- Shell of an open-backed headphone earpiece, with 230 V of bias and 300 V of signal inside. 480 a year; little money for tools.
- Datum: centre of the tilt axis; x along it, y up, z away from the head.
- Fork: arms' inner faces at x = ±30.3, cross-piece at z = 14.
- Pivots: inserts 3 x 4 mm with 4.8 x 0.5 mm flanges, outer faces at x = ±29.5; 5.5 mm washers on them.
- Sound capsule: 55.4 mm across, its back at z = -3.4, with three notches 5.2 mm wide at radius 26.5 (90°, 210°, 330°).
- Lid: 60.2 mm across, at z = -11, with three 2.2 mm screws through the notches.
- Back: a 44.6 x 0.8 mm grille over a 42 x 2 mm felt.
- Cord: 3.2 mm, leaving downward at z = 1.8, under a clamp with screws 10 mm apart at y = -24.3; pull 30 N.
- Foam pad, 59.6 mm bore, stretched over the rim.
- Drop: 1 m.

The shell must insulate and survive a drop, so it is ABS. It is moulded, and to keep the tool cheap it simply opens and shuts: 0.7° of draft, no undercuts, and the pivot and cord holes drilled afterwards in a jig. The washers' 5.7 mm pockets run out toward the back for the same reason.

The outside is 60 mm across, 60.3 at the rim, with 2 mm walls and a 7 mm shoulder that clears the fork. The back has a 45 mm seat with a 1.5 mm ledge for the grille.

Three 4.6 mm bosses take the lid's screws and fit the capsule's notches. A rib at each gives the capsule its rest at z = -3.4. Lugs behind the pivots back the inserts over their full length.

Two 1 mm teeth stand opposite the clamp and squeeze the cord by 1 mm, so a pull goes into the shell. The cord's hole is countersunk, so that the cord bends over no sharp edge.

The part in FreeCAD (millimetres):

```python
"""Cup."""

from math import asin, cos, degrees, radians, sin, sqrt, tan

import FreeCAD as App
import Part
from FreeCAD import Vector

POCKET_X, POCKET_D = 29, 5.7  # a pocket in the cup holds each wave washer on the axis while the yoke slides over it
INSERT_D = 3
CUP_D, CUP_BACK, CUP_R, WALL, DRAFT = 60, 8, 7, 2, 0.7
CUP_RIM = -11  # inside the pad
GRILLE_D = 45
GRILLE_SEAT = 6.3
LEDGE_W, LEDGE_T = 1.5, 1.5
PILOT_D = 1.85
SCREW_R, SCREW_ANGLE, BOSS_D, BOSS_FLOOR = 26.5, 90, 4.6, 1.8
REST_R, REST_T = 22.5, 1.2  # the capsule rests on a rib at each boss
LUG_W, LUG_X = 6, 25.3  # the lugs round the inserts
CORD_D, CORD_Z = 3.2, 1.8
CORD_HOLE, CORD_MOUTH = 3.5, 4.5  # countersunk, so that the cord bends over no edge
CLAMP_Y = -24.3
CLAMP_PITCH = 10
TOOTH_T, TOOTH_PITCH, CORD_SQUEEZE = 1, 3, 1  # the clamp presses the cord onto two teeth
CLAMP_Z, TOOTH_Z = (CORD_Z + way * (CORD_D - CORD_SQUEEZE) / 2 for way in (-1, 1))
CAPSULE_BACK = -3.4

UP = Vector(0, 0, 1)


def around(r, count, angle=0):
    """Places evenly spaced on a circle, each with its x axis pointing outwards."""
    return [
        App.Placement(Vector(), App.Rotation(UP, angle + i * 360 / count))
        * App.Placement(Vector(r, 0, 0), App.Rotation())
        for i in range(count)
    ]


SCREWS = around(SCREW_R, 3, SCREW_ANGLE)
CLAMP_SCREWS = [
    App.Placement(Vector(way * CLAMP_PITCH / 2, CLAMP_Y, 0), App.Rotation(UP, -90)) for way in (-1, 1)
]


def polar(r, angle):
    return Vector(r * cos(radians(angle)), 0, r * sin(radians(angle)))


def cup_flank(inset):
    """The cup's drafted wall and round shoulder, inset from its skin: points and arc, from the rim."""
    centre = Vector(CUP_D / 2 - CUP_R, 0, CUP_BACK - CUP_R)
    start = centre + polar(CUP_R - inset, DRAFT)
    rim = Vector(start.x + (start.z - CUP_RIM) * tan(radians(DRAFT)), 0, CUP_RIM)
    return rim, start, centre


def turned(points, middle):
    """A solid of revolution; an arc through middle leads from the last point back to the first."""
    arc = Part.Arc(points[-1], middle, points[0]).toShape()
    profile = Part.Wire(Part.makePolygon(points).Edges + [arc])
    return Part.Face(profile).revolve(Vector(), UP, 360)


def outline(corners, r):
    """A rounded outline at a distance r round two or four corners, anticlockwise from the lower right."""
    turn = 360 / len(corners)
    arcs = [
        Part.ArcOfCircle(
            Part.Circle(Vector(x, y, 0), UP, r), radians(i * turn - 90), radians((i + 1) * turn - 90)
        )
        for i, (x, y) in enumerate(corners)
    ]
    edges = []
    for arc, following in zip(arcs, arcs[1:] + arcs[:1]):
        edges += [arc.toShape(), Part.LineSegment(arc.EndPoint, following.StartPoint).toShape()]
    return Part.Wire(edges)


def flared(section, height):
    """A prism drafted wider towards its top; section(grown) is its outline, grown all round."""
    top = section(height * tan(radians(DRAFT)))
    top.translate(Vector(0, 0, height))
    return Part.makeLoft([section(0), top], True)


def boss_section(grown):
    return outline([(BOSS_D, 0), (0, 0)], BOSS_D / 2 + grown)


def lug_section(grown):
    c = LUG_W / 2 - 1
    return outline([(c, -c), (c, c), (-c, c), (-c, -c)], 1 + grown)


def rest_section(grown):
    x, y = (SCREW_R - REST_R) / 2 + grown, REST_T / 2 + grown
    return Part.makePolygon([
        Vector(-x, -y, 0), Vector(x, -y, 0), Vector(x, y, 0), Vector(-x, y, 0), Vector(-x, -y, 0),
    ])


def cup_room():
    """The hollow of the cup, with its bosses and the opening behind the grille."""
    rim, start, centre = cup_flank(WALL)
    roof, bore = GRILLE_SEAT - LEDGE_T, GRILLE_D / 2 - LEDGE_W
    end_angle = degrees(asin((roof - centre.z) / (CUP_R - WALL)))
    end = centre + polar(CUP_R - WALL, end_angle)
    middle = centre + polar(CUP_R - WALL, (DRAFT + end_angle) / 2)
    room = turned(
        [
            end, Vector(bore, 0, roof), Vector(bore, 0, GRILLE_SEAT), Vector(0, 0, GRILLE_SEAT),
            Vector(0, 0, CUP_RIM), rim, start,
        ],
        middle,
    )
    bosses = [(p, CUP_RIM) for p in SCREWS] + [(p, CLAMP_Z) for p in CLAMP_SCREWS]
    for place, z in bosses:
        boss = flared(boss_section, roof - z)
        boss.Placement = App.Placement(Vector(0, 0, z), App.Rotation()) * place
        room = room.cut(boss)
    lug = flared(lug_section, roof + LUG_W / 2)
    for place in around(LUG_X + LUG_W / 2, 2):  # lugs
        lug.Placement = App.Placement(Vector(0, 0, -LUG_W / 2), App.Rotation()) * place
        room = room.cut(lug)
    rest = flared(rest_section, roof - CAPSULE_BACK)
    for place in around((REST_R + SCREW_R) / 2, len(SCREWS), SCREW_ANGLE):  # rests
        rest.Placement = App.Placement(Vector(0, 0, CAPSULE_BACK), App.Rotation()) * place
        room = room.cut(rest)
    for way in (-1, 1):
        tooth = Part.makeBox(
            CLAMP_PITCH, TOOTH_T, roof - TOOTH_Z,
            Vector(-CLAMP_PITCH / 2, CLAMP_Y + way * TOOTH_PITCH / 2 - TOOTH_T / 2, TOOTH_Z),
        )
        room = room.cut(tooth)
    for place, z in bosses:
        x, y, _ = place.Base
        deep = centre.z + sqrt((CUP_R - BOSS_FLOOR) ** 2 - (sqrt(x**2 + y**2) - centre.x) ** 2) - z
        pilot = Part.makeCone(
            PILOT_D / 2, PILOT_D / 2 - deep * tan(radians(DRAFT)), deep, Vector(x, y, z)
        )
        room = room.fuse(pilot)
    return room


drilled = True

rim, start, centre = cup_flank(0)
top, middle = centre + polar(CUP_R, 90), centre + polar(CUP_R, (DRAFT + 90) / 2)
cup = turned(
    [
        top, Vector(GRILLE_D / 2, 0, CUP_BACK), Vector(GRILLE_D / 2, 0, GRILLE_SEAT),
        Vector(0, 0, GRILLE_SEAT), Vector(0, 0, CUP_RIM), rim, start,
    ],
    middle,
).cut(cup_room())
# the washers' pockets, open to the back
pocket = Part.Face(outline([(CUP_BACK, 0), (0, 0)], POCKET_D / 2)).extrude(Vector(0, 0, -WALL))
pocket.Placement = App.Placement(Vector(POCKET_X, 0, 0), App.Rotation(Vector(0, 1, 0), -90 - DRAFT))
cup = cup.cut(pocket).cut(pocket.rotated(Vector(), UP, 180))
if drilled:
    cup = cup.cut(Part.makeCylinder(INSERT_D / 2, 2 * CUP_D, Vector(-CUP_D, 0, 0), Vector(1, 0, 0)))
    cord_profile = Part.makePolygon([
        Vector(0, -WALL, 0),
        Vector(CORD_MOUTH / 2, -WALL, 0),
        Vector(CORD_MOUTH / 2, 0, 0),
        Vector(CORD_HOLE / 2, (CORD_MOUTH - CORD_HOLE) / 2, 0),
        Vector(CORD_HOLE / 2, 1.5 * WALL, 0),
        Vector(0, 1.5 * WALL, 0),
        Vector(0, -WALL, 0),
    ])
    cord_hole = Part.Face(cord_profile).revolve(Vector(), Vector(0, 1, 0), 360)
    cord_hole.translate(Vector(0, -CUP_D / 2, CORD_Z))
    cup = cup.cut(cord_hole)

result = cup.removeSplitter()
Part.show(result)
```
